The turning column of a floor-standing robot arm carries the shoulder joint. Datum: vertical axis 1 at floor level; x forward, y left, z up, in mm.
- Gear unit 1 below: face z 195, register 276, 16 M10 on a 298 circle, 19.2° apart, with a 72° gap centred on +x.
- Motor 1, shaft down: x −154, face z 335. Motor 2 on the shoulder axis: face y 58. Each: pilot 110, four M8 on 145.
- Shoulder axis: x 175, z 495. Gear unit 2: face y −65, register 284, 16 M10 on 306.
- Oil in both gear rooms; a 70 mm cable tube rises on axis 1 through a 70 × 90 × 10 seal. Cables leave toward +y.
- The arm's lug, 44 wide, sweeps at radius 200 as far as y −76. Buffers 36 × 44 × 29 stop it at −90° and +150°.
- Push a stop pin, top at z 228, radius 174 to 184.
- Marker pin M8 at x −256, z 233; cable plate on two M6 at x 45, z 475 and x 52, z 540, on faces at y 58.
- Peak torque: 4,900 N m (axis 1), 9,300 N m (shoulder).
- 1,500 a year.

Two gear seats at right angles, two motor seats and two oil rooms have to keep their places under 9,300 N m. One ductile-iron casting does that without joints to leak or creep. It is sand-cast on its side over cores, and only the faces that meet other pieces are milled.

The lower part is a drum about 335 mm across with an 11 mm wall. An upright web, 127 mm deep, carries the shoulder and flares into the drum, so the load spreads before it reaches the lower screws. A cored passage turns the cables out to the left, outside the oil.

The shoulder's 16 screws hold by friction: at 45 kN each and a coefficient of 0.12, 16 × 45 × 0.12 × 0.153 = 13 kN m. Each buffer bears on a cast abutment 40 mm thick; its own screw only keeps it in place. A lug at the front pushes the stop pin.

The model, in FreeCAD:

```python
"""Frame."""

import math
import FreeCAD as App
import Part
from FreeCAD import Vector

X, Y, Z = Vector(1, 0, 0), Vector(0, 1, 0), Vector(0, 0, 1)


def pos(x, y, z=0):
    return App.Placement(Vector(x, y, z), App.Rotation())


def rot(axis, angle):
    return App.Placement(Vector(), App.Rotation(axis, angle))


def put(place, shape):
    return shape.transformed(place.toMatrix())


class Gear:
    def __init__(self, module, count):
        self.module, self.count = module, count


class Motor:
    def __init__(self, pilot, circle, flange):
        self.pilot, self.circle, self.flange = pilot, circle, flange


class Reducer:
    """Lengths count from the carrier's face."""
    def __init__(self, body, rim, rim_from, rim_to):
        self.body, self.rim, self.rim_from, self.rim_to = body, rim, rim_from, rim_to


class Screws:
    """A set of ISO 4762 screws of class 12.9, with thread locker. seats: under each head. grip: from there to the thread."""
    def __init__(self, d, length, grip, seats):
        self.d, self.length, self.grip, self.seats = d, length, grip, seats

    def tapped(self):
        return [tapped(s * pos(0, 0, -self.grip), self.d, self.length - self.grip + 2 * PITCH[self.d]) for s in self.seats]


PITCH = {6: 1, 8: 1.25, 10: 1.5}  # ISO 261, coarse
DOWN = rot(X, 180)
FRONT = rot(Y, 90)
NEAR, FAR = rot(X, 90), rot(X, -90)


def polar(radius, angle):
    return radius * math.cos(math.radians(angle)), radius * math.sin(math.radians(angle))


def ring_of(place, circle, count, start=0, step=None):
    return [place * pos(*polar(circle / 2, start + k * (step or 360 / count))) for k in range(count)]


def tapped(place, d, thread, pitch=0, depth=0):
    pitch = pitch or PITCH[d]
    return bore(place, d, depth or thread + 3 * pitch, thread, pitch)


def oil_port(place, depth):
    """M10 x 1 for a DIN 906 plug, whose top lies at the place."""
    return tapped(place * pos(0, 0, 5), 10, 15, 1, depth + 5)


def sync_mark(place):
    """One of a pair of marks that stand in line when their axis is at zero"""
    return bore(place * pos(0, 0, 1), MARK_D, MARK_DEPTH + 1)


def apart(a, b):
    return a.module * (a.count + b.count) / 2


def corners(x0, x1, y0, y1, r):
    return [(x0 + r, y0 + r, r), (x1 - r, y0 + r, r), (x1 - r, y1 - r, r), (x0 + r, y1 - r, r)]


SHOULDER_X, SHOULDER_Z = 175, 495
LIMITS_2 = (-90, 150)
SHOULDER = pos(SHOULDER_X, 0, SHOULDER_Z)
STOCK, DRAFT, LEAD_IN = 3, 1.5, 0.8
REGISTER_PLAY = 0.02
MARK_D = 4
MARK_DEPTH = 1.5
MAIN_MOTOR = Motor(110, 145, 14)  # motor 1; motor 2 is longer, with the same flange and pilot
REDUCER_1 = Reducer(276, 318, 28, 50)
REDUCER_2 = Reducer(284, 326, 20, 42)
TUBE_SEAL = (70, 90, 10)
DAMPER_BOSS = [(0, -31), (11, -31, 5), (14, 0), (0, 0)]
BASE_SEAT_Z = 145
CENTRE_GEAR, PINION_1 = Gear(2, 124), Gear(2, 30)
MOTOR_1_X, MOTOR_1_Z, MOTOR_2_Y = -apart(CENTRE_GEAR, PINION_1), 335, 58
DRUM_Z, ROOF_Z, WEB_NEAR, WEB_FAR, CARRIER_2_Y = 173, 285, 72, 55, -107
DRUM = [(0, DRUM_Z - STOCK), (168, DRUM_Z - STOCK), (166, 303, 36), (0, 310)]
DRUM_ROOM = [(0, 145), (157, 145), (157, 192), (135, 192), (135, 208), (140, 213), (140, 228), (155, 236, 6), (155, 292, 26), (60, 292), (54, ROOF_Z), (39, ROOF_Z), (39, 330), (0, 330)]
WEB = [(-50, 290, 12), (180, 262, 30), (SHOULDER_X + 85, 335, 28), (SHOULDER_X, SHOULDER_Z, 178), (-15, 470, 40)]
WEB_ROOM = [(0, -100), (138, -100), (139, -52), (144, -47), (144, -33), (164, -26, 6), (164, 21, 8), (52, 21), (51, 86), (0, 86)]
HARNESS_ROOM = [(-22, 336, 22), (66, 334, 20), (-18, 415, 22)]
WEB_SUMP = [(184, 266, 15), (260, 335, 15), (250, 344, 15), (112, 345, 12), (112, 318, 12), (129, 266, -38)]
WEB_CORNER_ROOM = [(-14, 472, 25), (30, 463, 16), (62, 590, 14)]
WEB_FOOT = [(300, [(-22, -64, 78), (38, -62, 78), (120, 0, 18), (-86, 0, 18)]), (345, [(-19, -62, 49), (46, -61, 49), (99, 0, 17), (-54, 0, 17)]),
            (405, [(-32, -48, 20), (60, -48, 20), (70, 0, 16), (-38, 0, 16)])]  # it flares into the drum
WEB_POCKET, WEB_POCKET_ANGLES = [(116, -26, 22), (116, 26, 22)], (-50, 0, 50, 122, 232)
MOTOR_SHELF = [(-204, 264, 18), (-104, 264, 18), (-98, MOTOR_1_Z - 8, 12), (-210, MOTOR_1_Z - 8, 12)]
PIN_LUG = [(-262, 238, 7), (-246, 238, 7), (-212, 264, 7), (-212, 318, 7), (-262, 269, 7)]
STOP_LUG = corners(140, 210, 204, 260, 7)
DISH_AT = rot(Z, 10) * pos(0, -164, 248) * NEAR
PIN_AT = pos(-256, 0, 233) * DOWN
DAMPER_2_R, ARM_LUG, BLOCK, BLOCK_SCREW_X, ABUTMENT = 200, 44, (36, 44, 29), 9, 40  # the block: along the blow, across, high
DAMPERS_2_AT = [SHOULDER * rot(Y, limit) * pos(0, 2 - WEB_NEAR, DAMPER_2_R) * NEAR * rot(Z, turn) * pos((ARM_LUG + BLOCK[0]) / 2 + 2, 0) for limit, turn in zip(LIMITS_2, (180, 0))]
REDUCER_1_AT, REDUCER_2_AT = pos(0, 0, BASE_SEAT_Z), pos(0, CARRIER_2_Y, 0) * FAR
MOTOR_1_AT = pos(MOTOR_1_X, 0, MOTOR_1_Z) * DOWN * rot(Z, -90)
MOTOR_2_AT = SHOULDER * pos(0, MOTOR_2_Y, 0) * NEAR * rot(Z, -90)
WEB_PORTS = [(SHOULDER_X, SHOULDER_Z + 122), (WEB_SUMP[0][0], WEB_SUMP[0][1] - 9)]  # axis 2: filler and level; drain, on the sump's floor
FRAME_PORTS = [pos(x, 105, 303) for x in (-55, 55)] + [pos(x, WEB_FAR - 1, z) * FAR for x, z in WEB_PORTS]
GUIDE_SHEET = 6
GUIDE_AT = pos(0, MOTOR_2_Y + GUIDE_SHEET, 0) * NEAR


def motor_seats(at, motor):
    return ring_of(at * pos(0, 0, -motor.flange) * DOWN, motor.circle, 4, 45)


CASE_1_SCREWS = Screws(10, 40, 22, ring_of(pos(0, 0, DRUM_Z) * DOWN, 298, 16, 36, 19.2))
CASE_2_SCREWS = Screws(10, 40, 22, ring_of(SHOULDER * REDUCER_2_AT * pos(0, 0, REDUCER_2.rim_from) * DOWN, 306, 16))
MOTOR_1_SCREWS = Screws(8, 30, 14, motor_seats(MOTOR_1_AT, MAIN_MOTOR))
MOTOR_2_SCREWS = Screws(8, 30, 14, motor_seats(MOTOR_2_AT, MAIN_MOTOR))
DAMPER_2_SCREWS = Screws(6, 20, 10, [p * pos(BLOCK_SCREW_X, 0, 10) for p in DAMPERS_2_AT])
GUIDE_SCREWS = Screws(6, 16, GUIDE_SHEET, [GUIDE_AT * pos(*p) * DOWN for p in ((45, 475), (52, 540))])


def belt(circles, inset=0, z=0):
    """The outline that a belt takes round circles (x, y, radius), anticlockwise; a negative radius presses it in."""
    rings, runs = [(Vector(x, y, z), r - inset) for x, y, r in circles], []
    for (a, ra), (b, rb) in zip(rings, rings[1:] + rings[:1]):
        lean = math.degrees(math.acos((ra - rb) / (b - a).Length))
        out = App.Rotation(Z, -lean).multVec((b - a).normalize())
        runs.append((a + out * ra, b + out * rb))
    edges = []
    for (start, end), (following, _) in zip(runs, runs[1:] + runs[:1]):
        edges.append(Part.LineSegment(start, end).toShape())
        chord = (following - end).Length
        if chord > 1e-6:
            way = (end - start).normalize() + (following - end).normalize()
            middle = end + way * (chord / way.Length ** 2)
            edges.append(Part.Arc(end, middle, following).toShape())
    return Part.Wire(edges)


def outline(points):
    """A polygon in x and z; a third number rounds that corner."""
    places, turns = [Vector(p[0], 0, p[1]) for p in points], []
    for k, (p, row) in enumerate(zip(places, points)):
        if len(row) > 2:
            r = row[2]
            a = (places[k - 1] - p).normalize()
            b = (places[(k + 1) % len(places)] - p).normalize()
            half = a.getAngle(b) / 2
            reach = r / math.tan(half)
            middle = p + (a + b).normalize() * (r / math.sin(half) - r)
            turns.append([p + a * reach, middle, p + b * reach])
        else:
            turns.append([p])
    edges = []
    for before, after in zip(turns, turns[1:] + turns[:1]):
        edges.append(Part.LineSegment(before[-1], after[0]).toShape())
        if len(after) > 1:
            edges.append(Part.Arc(*after).toShape())
    return Part.Face(Part.Wire(edges))


def spun(points):
    """The solid that an outline (radius, z, round) sweeps about z."""
    return outline(points).revolve(Vector(), Z, 360)


def turned(profile):
    """A lathe profile (diameter, z)."""
    return spun([(d / 2, z) for d, z in profile])


def block(circles, z0, z1, edge=0, draft=DRAFT):
    """A belt outline at z0 that narrows by its draft toward z1, where its edge is rounded."""
    inset = abs(z1 - z0) * math.tan(math.radians(draft))
    solid = Part.makeLoft([belt(circles, 0, z0), belt(circles, inset, z1)], True, True)
    if edge:
        solid = solid.makeFillet(edge, [e for e in solid.Edges if abs(e.CenterOfMass.z - z1) < 1e-3])
    return solid


def parted(circles, near, far, edge=0):
    """An outline in x and z, drafted both ways from the parting at y = 0."""
    return [put(NEAR, block(circles, 0, depth, edge)) for depth in (near, -far)]


def tap_drill(d, pitch):
    return round(d - pitch + 0.01, 1)


def bore(place, d, depth, thread=0, pitch=0, flat=False):
    """A drilled hole. place: its mouth, z out of the metal. thread: the tapped depth."""
    core = tap_drill(d, pitch) if thread else d
    steps = [(d, -thread), (core, -thread)] if thread else []
    return put(place, turned([(0, 0), (d, 0), *steps, (core, -depth), (0, -depth - (0 if flat else 0.3 * core))]))


def seat(place, d, height, inner=0, fit=False):
    """A round milled face. place: its floor. fit: its wall centres something and has a lead-in."""
    mouth = [(d, height - LEAD_IN), (d + 2 * LEAD_IN, height)] if fit else [(d, height)]
    return put(place, turned([(inner, 0), (d, 0), *mouth, (inner, height)]))


def pad(place, length, width, height, corner=10.5):
    """A rectangular milled face. place: the middle of its floor."""
    shape = belt(corners(-length / 2, length / 2, -width / 2, width / 2, corner))
    return put(place, Part.Face(shape).extrude(Vector(0, 0, height)))


def dish(place):
    """A round boss with a hollow face and a slanted lug, for strapping on a dress pack."""
    return [put(place, spun([(0, -8), (47, -8), (40, 5, 2), (34, 5, 2), (28, 3.5), (0, 3.5)])),
            put(place * rot(Z, -38), block(corners(-17, 17, -9, 9, 4), 2, 13, 2, 12))]


def web_foot(inset=0):
    return Part.makeLoft([belt(circles, inset, z) for z, circles in WEB_FOOT], True, False, False, 8)


def frame_skin():
    foot = web_foot().cut(put(SHOULDER * NEAR, spun([(0, 0), (169, 0), (173, 150), (0, 150)])))
    skin = spun(DRUM)
    skin = skin.fuse([put(NEAR, block(WEB, 0, WEB_NEAR, 5)), put(NEAR, block(WEB, 0, -WEB_FAR, 9))])
    skin = skin.fuse(foot)
    skin = skin.fuse(parted(MOTOR_SHELF, 72, 72, 8))
    skin = skin.fuse(parted(PIN_LUG, 18, 18, 4))
    skin = skin.fuse(parted(STOP_LUG, 22, 22, 4))
    back, half = BLOCK[0] / 2, BLOCK[1] / 2
    skin = skin.fuse(put(DAMPERS_2_AT[1], block(corners(-back - 2, back + ABUTMENT + 3, -half - 3, half + 3, 8), 2 - WEB_NEAR, 1.5)))
    skin = skin.fuse([put(p, block(corners(back - 2, back + ABUTMENT, -half, half, 6), -4, BLOCK[2], 3)) for p in DAMPERS_2_AT])
    skin = skin.cut([put(SHOULDER * NEAR * rot(Z, a), block(WEB_POCKET, -WEB_FAR - 1, -30, 6, 6)) for a in WEB_POCKET_ANGLES])
    skin = skin.fuse(put(SHOULDER * FAR, block(corners(-68, 68, -68, 68, 12), 40, MOTOR_2_Y + STOCK)))
    skin = skin.fuse([put(s, spun([(0, -14), (13, -14), (12, STOCK - GUIDE_SHEET), (0, STOCK - GUIDE_SHEET)])) for s in GUIDE_SCREWS.seats])
    for piece in dish(DISH_AT):
        skin = skin.fuse(piece)
    return skin.removeSplitter()


def frame_room():
    room = web_foot(12).common(Part.makeBox(184, 116, 73, Vector(-100, -150, 317)))
    room = room.cut(put(SHOULDER * NEAR, Part.makeCylinder(184, 150)))
    room = room.fuse(parted(WEB_SUMP, WEB_NEAR - 14, WEB_FAR - 13, 6) + parted(WEB_CORNER_ROOM, WEB_NEAR - 24, 24, 6))
    room = room.cut([put(SHOULDER * NEAR, Part.makeCylinder((REDUCER_2.rim + 14) / 2, WEB_NEAR - 26, Vector(0, 0, 26))),
                     *[put(p * pos(BLOCK_SCREW_X, 0), spun(DAMPER_BOSS)) for p in DAMPERS_2_AT]])
    room = room.fuse(spun(DRUM_ROOM))
    room = room.fuse(put(pos(MOTOR_1_X, 0), spun([(0, 255), (44, 255, 6), (52, 320), (52, 365), (0, 365)])))
    room = room.fuse(put(NEAR, block(HARNESS_ROOM, 52, -82, draft=1)))
    room = room.fuse(put(SHOULDER * FAR, spun(WEB_ROOM)))
    return room.removeSplitter()


FRAME_CUTS = [
    seat(pos(0, 0, DRUM_Z) * DOWN, 344, STOCK, 306),
    seat(REDUCER_1_AT * pos(0, 0, REDUCER_1.rim_to) * DOWN, REDUCER_1.rim + 2, 22, 262),
    seat(REDUCER_1_AT * pos(0, 0, REDUCER_1.rim_to + 18) * DOWN, REDUCER_1.body + REGISTER_PLAY, 18, 246, fit=True),
    seat(pos(0, 0, ROOF_Z + 11) * DOWN, TUBE_SEAL[1], 11, fit=True),
    pad(MOTOR_1_AT * DOWN, 152, 144, STOCK + 1),
    seat(MOTOR_1_AT * pos(0, 0, 7) * DOWN, MAIN_MOTOR.pilot, 7, 80, fit=True),
    seat(SHOULDER * REDUCER_2_AT * pos(0, 0, REDUCER_2.rim_to) * DOWN, REDUCER_2.rim + 10, 7, 270),
    seat(SHOULDER * REDUCER_2_AT * pos(0, 0, REDUCER_2.rim_to + 18) * DOWN, REDUCER_2.body + REGISTER_PLAY, 18, 254, fit=True),
    pad(MOTOR_2_AT * DOWN, 142, 142, STOCK),
    seat(MOTOR_2_AT * pos(0, 0, 7) * DOWN, MAIN_MOTOR.pilot, 7, 80, fit=True),
    *[seat(s * pos(0, 0, -GUIDE_SHEET), 28, STOCK) for s in GUIDE_SCREWS.seats],
    *[pad(p * pos(-2, 0), BLOCK[0] + 4, BLOCK[1] + 10, BLOCK[2] + 1, corner=4.5) for p in DAMPERS_2_AT],
]
PIN_THREAD = tapped(PIN_AT, 8, 15)
FRAME_HOLES = [
    *[oil_port(p, depth) for p, depth in zip(FRAME_PORTS, (16, 16, 36, 36))],
    sync_mark(SHOULDER * pos(176.5, 12 - WEB_NEAR, 0) * FRONT),
    bore(PIN_AT * pos(0, 0, 3), 16, 3, flat=True), PIN_THREAD,
    *CASE_1_SCREWS.tapped(), *CASE_2_SCREWS.tapped(), *MOTOR_1_SCREWS.tapped(), *MOTOR_2_SCREWS.tapped(),
    *DAMPER_2_SCREWS.tapped(), *GUIDE_SCREWS.tapped(),
]

frame = frame_skin().cut(frame_room())
for cut in FRAME_CUTS:
    frame = frame.cut(cut)
frame = frame.cut(FRAME_HOLES)

result = frame.removeSplitter()
Part.show(result)
```
